This part closes one empty height unit at the front of a 19-inch rack and lets air through. Positions are from the middle of its front face: x across, z up.

- Rests against the front faces of two posts, whose inner edges are at x = ±225 mm.
- Held by four M6 screws at x = ±232.55, z = ±15.875 mm. Posts may be 1.5 mm out sideways.
- Finished outline 482.6 ±0.4 mm wide and 43.65 mm high at most; other panels sit directly above and below.
- At most 12 mm front to back.
- At least 25% of the front open; nothing 5 mm thick may pass.
- A thumb's push of 50 N at the origin, towards the rack, leaves no set and moves it less than 2 mm.
- Under 300 g, and safe in bare hands.
- Indoors, among signal white cabinet parts.
- 4,000 a year.

A flat vented sheet spanning 450 mm would bend under the thumb, so I fold both long edges back to a depth of 10.5 mm. The flanges are 440 mm long and pass between the posts; the ears stay flat.

Sixteen slots of 100 × 4 mm open about 30% of the face. Three 5 mm webs between the columns keep the bars short. The middle web takes the push and needs 1.5 mm DC01 steel; 2 mm would weigh about 330 g.

The volume suits a turret punch and a press brake. Reliefs 3.75 mm deep run past the 3 mm outer fold radius, so the fold ends don't tear. The 10 × 6.6 mm oblong holes absorb the posts' error.

White powder covers it all, and 2.5 mm holes in the flanges hang it for coating. The bare height is 43.2 mm, to leave room for powder and folding scatter. Outer corners are rounded to 2 mm for the hands.

CAD program (FreeCAD, mm):

```python
"""Panel. The origin is the middle of the front face; the flanges point to +y, into the rack."""

import math

import FreeCAD as App
import Part
from FreeCAD import Vector

WIDTH = 482.6
HEIGHT = 43.2               # bare; 0.2 from folding and 0.12 of powder a side stay within the standard's 43.65
SCREW_PITCH_X = 465.1
SCREW_PITCH_Z = 31.75
SCREW_HOLE_L = 10
SCREW_HOLE_W = 6.6          # clearance for M6 rack screws
CORNER_RADIUS = 2           # ears and flanges
THICKNESS = 1.5             # the narrow webs between the vents bear the fitter's push
BEND_RADIUS = THICKNESS     # inside
FOLD_RADIUS = BEND_RADIUS + THICKNESS
DEPTH = 10.5                # the lower flange mirrors the upper one
FLANGE_L = 440              # passes the 450 between the rack's posts
RELIEF_W = THICKNESS
RELIEF_DEPTH = FOLD_RADIUS + THICKNESS / 2      # runs on past the fold, or its end tears
RELIEF_PITCH = FLANGE_L + RELIEF_W
VENT_L = 100
VENT_W = 4
VENT_COLUMNS = 4
VENT_ROWS = 4
VENT_PITCH_X = 105
VENT_PITCH_Z = 8
HOOK_D = 2.5
HOOK_PITCH = 430
HOOK_WEB = THICKNESS        # to the flange's edge, so that the hole lies outside the brake die's mouth
HOOK_Y = DEPTH - HOOK_WEB - HOOK_D / 2


def box(x, z, length, height):
    """Box through the sheet, centred on x and z."""
    return Part.makeBox(length, THICKNESS, height, Vector(x - length / 2, 0, z - height / 2))


def slot(x, z, length, width, angle=0):
    """Round-ended slot through the sheet, centred on x and z; it lies along x at angle 0."""
    r = width / 2
    c = length / 2 - r
    wire = Part.Wire([
        Part.LineSegment(Vector(-c, 0, -r), Vector(c, 0, -r)).toShape(),
        Part.Arc(Vector(c, 0, -r), Vector(c + r, 0, 0), Vector(c, 0, r)).toShape(),
        Part.LineSegment(Vector(c, 0, r), Vector(-c, 0, r)).toShape(),
        Part.Arc(Vector(-c, 0, r), Vector(-c - r, 0, 0), Vector(-c, 0, -r)).toShape(),
    ])
    solid = Part.Face(wire).extrude(Vector(0, THICKNESS, 0))
    solid.rotate(Vector(0, 0, 0), Vector(0, 1, 0), angle)
    solid.translate(Vector(x, 0, z))
    return solid


# Face and ears, cut back to where the folds begin
panel = box(0, 0, WIDTH, HEIGHT)
corners = [e for e in panel.Edges if abs(e.tangentAt(e.FirstParameter).y) > 0.99]
panel = panel.makeFillet(CORNER_RADIUS, corners)
for z in (-HEIGHT / 2, HEIGHT / 2):
    panel = panel.cut(box(0, z, RELIEF_PITCH, 2 * FOLD_RADIUS))

# Upper and lower flange
x = -FLANGE_L / 2
top = HEIGHT / 2
fold_z = top - FOLD_RADIUS
k = math.sqrt(0.5)
profile = Part.Wire([
    Part.Arc(
        Vector(x, 0, fold_z),
        Vector(x, FOLD_RADIUS * (1 - k), fold_z + FOLD_RADIUS * k),
        Vector(x, FOLD_RADIUS, top),
    ).toShape(),
    Part.LineSegment(Vector(x, FOLD_RADIUS, top), Vector(x, DEPTH, top)).toShape(),
    Part.LineSegment(Vector(x, DEPTH, top), Vector(x, DEPTH, top - THICKNESS)).toShape(),
    Part.LineSegment(Vector(x, DEPTH, top - THICKNESS), Vector(x, FOLD_RADIUS, top - THICKNESS)).toShape(),
    Part.Arc(
        Vector(x, FOLD_RADIUS, top - THICKNESS),
        Vector(x, FOLD_RADIUS - BEND_RADIUS * k, fold_z + BEND_RADIUS * k),
        Vector(x, THICKNESS, fold_z),
    ).toShape(),
    Part.LineSegment(Vector(x, THICKNESS, fold_z), Vector(x, 0, fold_z)).toShape(),
])
flange = Part.Face(profile).extrude(Vector(FLANGE_L, 0, 0))

# The flanges' rear corners
corners = [
    e for e in flange.Edges
    if e.CenterOfMass.y > DEPTH - 0.01 and abs(e.CenterOfMass.x) > FLANGE_L / 2 - 0.01
]
flange = flange.makeFillet(CORNER_RADIUS, corners)

# Vents, screw holes and bend reliefs
openings = []
for i in range(VENT_COLUMNS):
    for j in range(VENT_ROWS):
        openings.append(box(
            (i - (VENT_COLUMNS - 1) / 2) * VENT_PITCH_X,
            (j - (VENT_ROWS - 1) / 2) * VENT_PITCH_Z,
            VENT_L,
            VENT_W,
        ))
for i in (-0.5, 0.5):
    for j in (-0.5, 0.5):
        openings.append(slot(i * SCREW_PITCH_X, j * SCREW_PITCH_Z, SCREW_HOLE_L, SCREW_HOLE_W))
        openings.append(slot(i * RELIEF_PITCH, j * HEIGHT, 2 * RELIEF_DEPTH, RELIEF_W, 90))
panel = panel.cut(openings)

panel = panel.fuse(flange).fuse(flange.mirror(Vector(0, 0, 0), Vector(0, 0, 1))).removeSplitter()

# Hook holes, through both flanges
hooks = [
    Part.makeCylinder(HOOK_D / 2, 2 * HEIGHT, Vector(x, HOOK_Y, -HEIGHT))
    for x in (-HOOK_PITCH / 2, HOOK_PITCH / 2)
]

result = panel.cut(hooks)
Part.show(result)
```
